- Job: shapes a model aeroplane's wing 442 mm from the centre, and forms the outer wall of the aileron servo's bay.
- Coordinates: y forward from the wing's trailing edge, z from the chord plane.
- Outer surface, symmetric, y/±z: 95/13.1, 137/16.1, 171/16.1, 198/13.4, 215/9.3; behind y 95 it tapers straight to 0 at y −10. Skins 0.6 mm.
- The aileron's hinge spar ends at y 47.4; the leading edge begins at y 214.6.
- Main spar at y 151.7, swept back 10.8°: caps 8 x 3 mm under both skins, and a 1.5 mm web.
- A rail 66 mm long and 6 high is glued to the inboard face, near the lower skin, from y 78 to 144. The servo's hatch is screwed to it.
- No lead passes here.
- Loads: 11 N of lift at 6 g; 10 N through the rail when the servo stalls.
- Needed: 100 a year, two per aircraft.

The spar divides this rib into two halves with different jobs. Behind the spar I cut no window: the 66 mm rail needs an unbroken face to be glued to, and it brings in the pull of the servo. Ahead of the spar only the skins are attached, so a window about 41 mm long takes weight out and leaves a rim of 4.5 mm under the skins.

Some 11 N of lift and 10 N from the servo are light work for 2 mm cedar. The laser cuts the profile 0.65 mm inside the wing's surface, which is the skin and its glue line.

Open notches take the spar caps from above and below. A slot from the chord plane upward takes half of the web's height, while the web is slotted for the other half. The rib can thus be pushed up onto a web that already stands in the wing.

CAD program (CadQuery, mm):

```python
"""Rib 8, drawn flat: x and y here are the brief's y and z, and z runs through the thickness from its middle."""

import math
import cadquery as cq

GLUE = 0.05  # glue line
WING_APEX = 1290  # where the taper would run out
WING_SECTION = ((-10, 0), (150, 20), (214, 24.5), (266, 24.5), (307, 20.4), (332, 14.2))  # upper half of a symmetric 14% section
WING_RADII = (500, 300, 180, 40)  # the skin is bent over these at the section's corners
WING_END = 712  # where the tip block begins
SKIN = 0.6
RIB_RIM = 4.5  # left round a rib's windows
SPAR_Y, SPAR_W, SPAR_T, WEB_T = 236, 8, 3, 1.5  # main spar at the root, its caps and web
AILERON_Y = 39
HINGE_GAP, HINGE_SPAR = 0.4, 8  # gap ahead of a hinge line, and the spar that takes the hinges

tail, front = WING_SECTION[0][0], WING_SECTION[-1][0]
SPAR_SWEEP = math.atan((SPAR_Y - tail) / WING_APEX)


def along(points, y):
    """Height at y of the broken line through points."""
    (y0, z0), (y1, z1) = next(((a, b) for a, b in zip(points, points[1:]) if y <= b[0]), points[-2:])
    return z0 + (z1 - z0) * (y - y0) / (y1 - y0)


def at(x, y, z=0):
    """The point (y, z) of the root section, carried out to the station x."""
    size = 1 - x / WING_APEX
    return cq.Vector(x, tail + (y - tail) * size, z * size)


def half(x, y):
    """Half the thickness."""
    return along([at(x, *corner).toTuple()[1:] for corner in WING_SECTION], y)


def ruling(y, z=0):
    return (at(WING_END, y, z) - at(0, y, z)).normalized()


def flats(inset=0):
    """The planes of the upper skin from tail to nose, each as a point and the normal facing out."""
    planes = []
    for (y0, z0), (y1, z1) in zip(WING_SECTION, WING_SECTION[1:]):
        normal = ruling(y0, z0).cross(cq.Vector(0, y1 - y0, z1 - z0)).normalized()
        planes.append((cq.Vector(0, y0, z0) - normal * inset, normal))
    return planes


def section(x, thick, inset=0):
    """A plate of the section at station x behind the leading edge strip, inset from the outside."""
    planes = flats(inset)
    normals = [normal for _, normal in planes]
    outline = cq.Workplane("XY").moveTo(tail - inset / normals[0].y, 0)
    for corner, radius, a, b in zip(WING_SECTION[1:], WING_RADII, normals, normals[1:]):
        line = ruling(*corner)
        centre = cq.Vector(0, *corner) - (a + b) * (radius / (1 + a.dot(b)))
        rim = [centre + normal * (radius - inset) for normal in (a, (a + b).normalized(), b)]
        start, middle, end = [(p + line * ((x - p.x) / line.x)).toTuple()[1:] for p in rim]
        outline = outline.lineTo(*start).threePointArc(middle, end)
    edge = at(x, front).y - GLUE
    origin, normal = planes[-1]
    height = origin.z - (normal.x * (x - origin.x) + normal.y * (edge - origin.y)) / normal.z
    upper = outline.lineTo(edge, height).lineTo(edge, 0).close().extrude(thick / 2, both=True)
    return upper.mirror("XZ", union=True)


def patch(x0, y0, x1, y1):
    """A rectangular cutter from corner to corner."""
    return cq.Workplane("XY").box(abs(x1 - x0), abs(y1 - y0), 2 * thick).translate(((x0 + x1) / 2, (y0 + y1) / 2, 0))


def under_cap(x):
    return at(x, SPAR_Y, WING_SECTION[2][1]).z - SKIN - SPAR_T - 2 * GLUE


def spar_slot_width(width):
    """Room for an upright of the swept spar to pass through the rib."""
    return width / math.cos(SPAR_SWEEP) + thick * math.tan(SPAR_SWEEP)


def rib_window(x, rear, front):
    ends = [(y, half(x, y) - SKIN - RIB_RIM) for y in (rear, front)]
    radius = min(0.8 * ends[0][1], 0.8 * ends[1][1], 5)
    corners = [*ends, *((y, -z) for y, z in ends[::-1])]
    window = cq.Sketch().polygon([*corners, corners[0]]).vertices().fillet(radius)
    return cq.Workplane("XY").placeSketch(window).extrude(thick, both=True)


x, thick = 442, 2  # station and thickness
spar, nose = at(x, SPAR_Y).y, at(x, front).y
rear = AILERON_Y + HINGE_GAP + HINGE_SPAR

part = section(x + thick / 2, thick, SKIN + GLUE).cut(patch(-20, -40, rear + GLUE, 40))

# spar caps
width = spar_slot_width(SPAR_W) + 3 * GLUE
for side in (1, -1):
    part = part.cut(patch(spar - width / 2, side * under_cap(x + thick / 2), spar + width / 2, side * 40))

# The web drops in from above.
width = spar_slot_width(WEB_T) + 2 * GLUE
part = part.cut(patch(spar - width / 2, -GLUE, spar + width / 2, 40))

part = part.cut(rib_window(x, spar + 12, nose - 10))

result = part
```
